Cover for a mains tube heater, 1,500 a year, little tooling money, at most 240 x 260 x 135. Datum: block axis at bench level, y rearwards, mm.

The block is Ø125, top at 113, 100 °C. Its 9 mm sponge ring, seated on R61.8 at height 107.5, needs a quarter of squeeze.

Controls lie on a plane through (0, -91.5, 59), sloping 29°, under one film. In that plane:
- key stems Ø3.5: x 17.3, 34.6, 51.9; y 0, -16.3
- pane 63 x 20 x 1.5: (-30.5, -5)
- board pillars Ø6.9, heads Ø8.8 x 1.5, flush: (±57, 19.5), (±40, -27.5), (26, 8)

Five fixing lugs, 12 wide, 12 high, 14 long, stand at height 8 against the skirt, screws 8 from its face: (0, -134.7), (±93.7, -57.8), (±85.1, 23.4). They carry 25 N each.

The rear socket plate, at y = 76, is 72 wide and 51 high; its fittings span x -28 to 30, up to 48. Spills and ethanol.

Little tooling money rules out a mould, so I vacuum form flame-retardant ABS over one raised tool and rout the openings. The 6 mm sheet ends at about 3.1 mm. The skirt has 4° of draft, the collar 3°, and the edges are well rounded.

The collar rises to 115, 2 mm above the block, with a Ø128 mouth. Inside, it leaves the sponge ring 6.5 mm, a squeeze of 28%.

The panel is a recess 1.2 deep, kidney-shaped to clear the collar. Pillar heads and pane sit in pockets 1.5 deep, cut from the panel's face, so they end flush under the film however thick the wall turns out. Keys get Ø10 holes.

A formed skirt leans and can't have bosses. Each lug therefore gets an upright seat, routed into the skirt and ending in a ledge about 1 mm deep that rests on the lug. The rear opening, 66 wide and up to 49, stays inside the socket plate's edges.

The model, in CadQuery:

```python
"""Shell."""

from math import cos, hypot, pi, radians, sin, tan
import cadquery as cq

WALL, SKIRT_Z, RIM_Z = 3.1, 4, 115
FRONT_Y, DRAFT, EDGE_R = -146, 4, 16
PLAN = [(250, 8), (81, 77), (285, 24.5), (52, 70.5)]  # (radius, angle) of front, front corner, side, rear corner
DECK_FLAT, DECK = 30, [(280, 18), (20, 53)]  # up the slope and over the crest; the fall behind it
COLLAR_R, COLLAR_DRAFT, RIM_R, BLEND_R = 71, 3, 5, 5
MOUTH_D, MOUTH_R = 128, 1.5
NOTCH_W, NOTCH_Z, ROUTED_R = 66, 49, 3.5  # opening for inlet and switch
SLOPE, RECESS, RECESS_R = 29, 1.2, 3.5
PANEL = cq.Plane((0, -91.5, 59), (1, 0, 0), (0, -sin(radians(SLOPE)), cos(radians(SLOPE))))
KIDNEY_Y, KIDNEY = -40, [(230, 5), (61, 62), (20, 147)]
KEY_PITCH, KEY_ROW = 17.3, 16.3
KEYS = [(KEY_PITCH * column, -KEY_ROW * row) for column in (1, 2, 3) for row in (0, 1)]
WINDOW_AT = (-30.5, -5)
PANE_T = 1.5
REBATE = (63.6, 20.6)
OPENING = (60, 17)
KEY_HOLE = 10
FOOT_H = 6
BASE_T = 2
FLOOR_Z = FOOT_H + BASE_T
FLANGE_Y = 76
LUG = 12
LUG_L = 14
SEAT_W, CEMENT = 18, 0.08  # a lug's seat is routed upright into the leaning skirt, and ends in a ledge
PILLAR_HOLE = 7
HEAD_T = 1.5
HEAD_SEAT = 9
PILLARS = [(-57, 19.5), (57, 19.5), (-40, -27.5), (40, -27.5), (26, 8)]


def along(arc, t):
    """The point at a fraction t of an arc; a negative radius and angle turn right."""
    (x, y), heading, radius, angle = arc
    a, b = radians(heading), radians(heading + t * angle)
    return x + radius * (sin(b) - sin(a)), y + radius * (cos(a) - cos(b))


def chain(start, arcs, heading=0):
    """Tangent arcs, each as its start, heading, radius and angle."""
    end, found = start, []
    for radius, angle in arcs:
        found.append((end, heading, radius, angle))
        end, heading = along(found[-1], 1), heading + angle
    return found


def half_outline(start, arcs, inset=0):
    """The right half of an outline."""
    return chain((0, start + inset), [(radius - inset, angle) for radius, angle in arcs])


def outline(workplane, start, arcs, inset=0):
    first, *others = half_outline(start, arcs, inset)
    right = [along(first, 1)]
    for arc in others:
        right += [along(arc, 0.5), along(arc, 1)]
    left = [(-x, y) for x, y in reversed(right)]

    path = workplane.moveTo(*left[-1]).threePointArc((0, start + inset), right[0])
    for middle, end in zip(right[1::2], right[2::2]):
        path = path.threePointArc(middle, end)
    if abs(sin(radians(sum(angle for _, angle in arcs)))) < 1e-6:
        path = path.lineTo(*left[0])
    else:
        path = path.tangentArcPoint(left[0], relative=False)
    for middle, end in zip(left[1::2], left[2::2]):
        path = path.threePointArc(middle, end)
    return path.close()


def rounded(width, height):
    return cq.Sketch().rect(width, height).vertices().fillet(ROUTED_R)


def lean(z):
    """How far the skirt has leant in at that height."""
    return (z - SKIRT_Z) * tan(radians(DRAFT))


def collar_r(z):
    return COLLAR_R + (RIM_Z - z) * tan(radians(COLLAR_DRAFT))


def case_form(inset, bottom):
    """The case as a solid, inset under its outer skin."""
    skirt = outline(
        cq.Workplane("XY", origin=(0, 0, bottom)), FRONT_Y, PLAN, inset + lean(bottom)
    ).extrude(RIM_Z, taper=DRAFT)

    nose, brow = (PANEL.toWorldCoords((0, y, RECESS - inset)) for y in (-120, DECK_FLAT))
    deck = cq.Workplane("YZ").moveTo(nose.y, nose.z).lineTo(brow.y, brow.z)
    for arc in chain((brow.y, brow.z), [(inset - radius, -angle) for radius, angle in DECK], SLOPE):
        deck = deck.threePointArc(along(arc, 0.5), along(arc, 1))
    fall = SLOPE - sum(angle for _, angle in DECK)
    deck = deck.polarLine(150, fall).lineTo(0, -100).close().extrude(150, both=True)
    form = skirt.intersect(deck)

    def on_deck_edge(edge):
        # above the skirt's seams, and not one of the lines across the deck
        box = edge.BoundingBox()
        return box.zmin > bottom + 1 and (box.ylen > 0.1 or edge.Center().y > 60)

    form = form.edges().filter(on_deck_edge).fillet(EDGE_R - inset)

    top = RIM_Z - inset
    collar = cq.Solid.makeCone(
        collar_r(NOTCH_Z) - inset, collar_r(top) - inset, top - NOTCH_Z, cq.Vector(0, 0, NOTCH_Z)
    ).rotate(cq.Vector(0, 0, 0), cq.Vector(0, 0, 1), 90)
    form = form.union(cq.Workplane(obj=collar))

    def on_collar_foot(edge):
        return edge.BoundingBox().zmax < top - 1 and all(
            abs(hypot(p.x, p.y) - collar_r(p.z) + inset) < 0.02 for p in edge.positions([0, 0.5, 1])
        )

    form = form.edges().filter(on_collar_foot).fillet(BLEND_R + inset)
    form = form.edges(">Z").fillet(RIM_R - inset)

    kidney = outline(
        cq.Workplane(PANEL).workplane(offset=-inset), KIDNEY_Y, KIDNEY, -inset * tan(pi / 8)
    ).extrude(2 * RECESS, taper=-45)
    form = form.cut(kidney)
    # the recess's upper edge is the only opening in a flat face
    recess_edges = [
        edge
        for face in form.faces("%PLANE").vals()
        for wire in face.innerWires()
        for edge in wire.Edges()
    ]
    return form.newObject(recess_edges).fillet(RECESS_R - inset)


def lug_places():
    """One at the front and two on each side, facing in."""
    front, _, side, _ = half_outline(FRONT_Y, PLAN, WALL + lean(FOOT_H) + CEMENT)
    spots = [(along(front, 0), 0)]
    spots += [(along(side, t), side[1] + t * side[3]) for t in (0.1, 0.8)]
    spots += [((-x, y), -heading) for (x, y), heading in spots[1:]]
    return [
        cq.Plane((x, y, 0), (cos(radians(heading)), sin(radians(heading)), 0), (0, 0, 1))
        for (x, y), heading in spots
    ]


LUGS = lug_places()


def make_shell():
    shell = case_form(0, SKIRT_Z).cut(case_form(WALL, 0))
    shell = shell.faces(">Z").workplane(origin=(0, 0, RIM_Z)).hole(MOUTH_D, 2 * WALL)
    shell = shell.faces(">Z").edges(cq.selectors.RadiusNthSelector(0)).fillet(MOUTH_R)

    window = (
        cq.Workplane(PANEL)
        .center(*WINDOW_AT)
        .placeSketch(rounded(*OPENING))
        .extrude(2 * WALL, both=True)
    )
    keys = cq.Workplane(PANEL).pushPoints(KEYS).circle(KEY_HOLE / 2).extrude(2 * WALL, both=True)
    shell = shell.cut(window).cut(keys)
    shell = (
        shell.copyWorkplane(cq.Workplane(PANEL))
        .pushPoints(PILLARS)
        .cboreHole(PILLAR_HOLE, HEAD_SEAT, HEAD_T, 2 * WALL)
    )
    rebate = (
        cq.Workplane(PANEL)
        .center(*WINDOW_AT)
        .placeSketch(rounded(*REBATE))
        .extrude(PANE_T, both=True)
    )
    notch = (
        cq.Workplane("XZ", origin=(0, FLANGE_Y, 0))
        .placeSketch(rounded(NOTCH_W, 2 * NOTCH_Z))
        .extrude(10, both=True)
    )
    shell = shell.cut(rebate).cut(notch)

    for place in LUGS:
        seat = (
            cq.Workplane(place)
            .center(0, LUG_L / 2 - CEMENT)
            .placeSketch(rounded(SEAT_W, LUG_L))
            .extrude(FLOOR_Z + LUG)
        )
        shell = shell.cut(seat)
    return shell


result = make_shell()
```
